Two hydraulic arms press a tree stem up against the frame of a harvester head. This plate, toward the butt end, carries one end of both arm pivots and forms part of the seat for the stem.

Datum: the middle between the pivots.

- Pivot pins of 25 mm stand 100 mm to either side. A second plate, toward the tree top with 109 mm clear between the two, shares them. Two 15 mm ribs, 140 mm deep at the beam, brace that plate against pull along the stem.
- The frame's beam is 120 mm square, with its underside 140 mm above the datum.
- Stems of 50 to 230 mm seat 43 mm below the datum.
- One cylinder between the arms pushes each with 25 kN, 64 mm from its pivot.
- Delimbing pulls the stem toward the tree top with up to 25 kN, and it must not slip. Afterwards it has to be drawn toward the butt.
- Bark, resin and rain; 150 needed yearly.

One flat plate can join beam, pivots and seat, so I laser-cut it from 15 mm S355. Even 50 kN on one pivot hole, twice the cylinder's push, gives 50,000 / (25 x 15) = 133 MPa. The lugs leave 23.5 mm of steel outside the holes, which are reamed in line after welding so that both plates agree.

Along the stem a flat plate is weak. Half the delimbing pull, 183 mm below the beam, would bend its 156 mm width at 12,500 x 183 / (156 x 15² / 6) = 391 MPa, past the 355 MPa at which S355 yields. This plate can stay flat only because the second one, with its ribs, is far stiffer and takes most of the pull.

The top is notched round the beam and laps 45 mm up each side, for long welds. The seat is an arc of 115 mm radius, to suit the thickest stem.

Smooth steel would slip on wet bark, so six teeth, 5 mm high and 8° apart, stand on the arc. Their face toward the tree top is bevelled at 30° to the stem, over about half the thickness. Wood pulled toward the top meets the square side and is held; wood drawn toward the butt rides up the bevel.

The part in FreeCAD (millimetres):

```python
"""Rear plate. The origin lies 95 mm above the middle between the pivots, on the face toward the butt; y points up, z toward the tree top."""

import math
import FreeCAD as App
import Part
from FreeCAD import Vector


def polar(radius, angle, centre=(0, 0)):
    return centre[0] + radius * math.cos(math.radians(angle)), centre[1] + radius * math.sin(math.radians(angle))


def both_sides(*half):
    """A symmetric outline from its +x half, listed from the bottom up."""
    return [*half, *[(-c[0], *c[1:]) for c in reversed(half)]]


PIVOT_X = 100
PIVOT_Z = -95
PIVOT_D = 25
SADDLE_Z = -138
JAW_R = 115
SADDLE_CENTRE = (0, SADDLE_Z - JAW_R)
TOOTH_H, TOOTH_HALF, TOOTH_BEVEL, TOOTH_BEVEL_W = 5, 3, 30, 4.5  # teeth hold the stem against the knives; their bevel lets it be drawn back
SADDLE_TEETH = range(70, 111, 8)
PLATE_T = 15
PIVOTS = [(PIVOT_X, PIVOT_Z), (-PIVOT_X, PIVOT_Z)]
BEAM = 120
BEAM_Z = 105
BEAM_LOW = BEAM_Z - BEAM / 2
LUG_R, NOTCH = 36, BEAM / 2 + 0.2
JAW_FOOT = [(48, SADDLE_Z - 12), (PIVOT_X + LUG_R, SADDLE_Z + 4, 34), (PIVOT_X + LUG_R, -62, 30)]
REAR_PLATE = both_sides(*JAW_FOOT, (78, 15, 30), (78, 90, 5), (NOTCH, 90), (NOTCH, BEAM_LOW, 8))


def outline(corners):
    """A flat shape through (x, y) or (x, y, radius) corners."""
    points = [Vector(c[0], c[1], 0) for c in corners]
    ends, arcs = [], []
    for k, (corner, point) in enumerate(zip(corners, points)):
        radius = corner[2] if len(corner) > 2 else 0
        if not radius:
            ends.append((point, point))
            arcs.append(None)
            continue
        back = (points[k - 1] - point).normalize()
        on = (points[(k + 1) % len(points)] - point).normalize()
        half = back.getAngle(on) / 2
        leg = radius / math.tan(half)
        middle = point + (back + on).normalize() * (radius / math.sin(half) - radius)
        ends.append((point + back * leg, point + on * leg))
        arcs.append(Part.Arc(ends[-1][0], middle, ends[-1][1]).toShape())
    edges = []
    for arc, before, after in zip(arcs, ends, ends[1:] + ends[:1]):
        if arc:
            edges.append(arc)
        edges.append(Part.LineSegment(before[1], after[0]).toShape())
    return Part.Face(Part.Wire(edges))


t = PLATE_T
centre = SADDLE_CENTRE
tip = JAW_R - TOOTH_H

# A plate that carries two arm pivots, with the saddle that the stem lies in
plate = outline(REAR_PLATE).extrude(Vector(0, 0, t))
plate = plate.cut(Part.makeCylinder(JAW_R, t + 2, Vector(*centre, -1)))

teeth = []
for angle in SADDLE_TEETH:
    corners = [polar(radius, angle + aside, centre) for radius, aside in ((JAW_R + 1, -TOOTH_HALF), (JAW_R + 1, TOOTH_HALF), (tip, 0.25), (tip, -0.25))]
    teeth.append(outline(corners).extrude(Vector(0, 0, t)))
plate = plate.multiFuse(teeth).removeSplitter()

bevel_h = (TOOTH_BEVEL_W + 1) / math.tan(math.radians(TOOTH_BEVEL))
plate = plate.cut(Part.makeCone(tip - 1, tip + TOOTH_BEVEL_W, bevel_h, Vector(*centre, t - bevel_h)))

for x, y in PIVOTS:
    plate = plate.cut(Part.makeCylinder(PIVOT_D / 2, t + 2, Vector(x, y, -1)))

result = plate
Part.show(result)
```
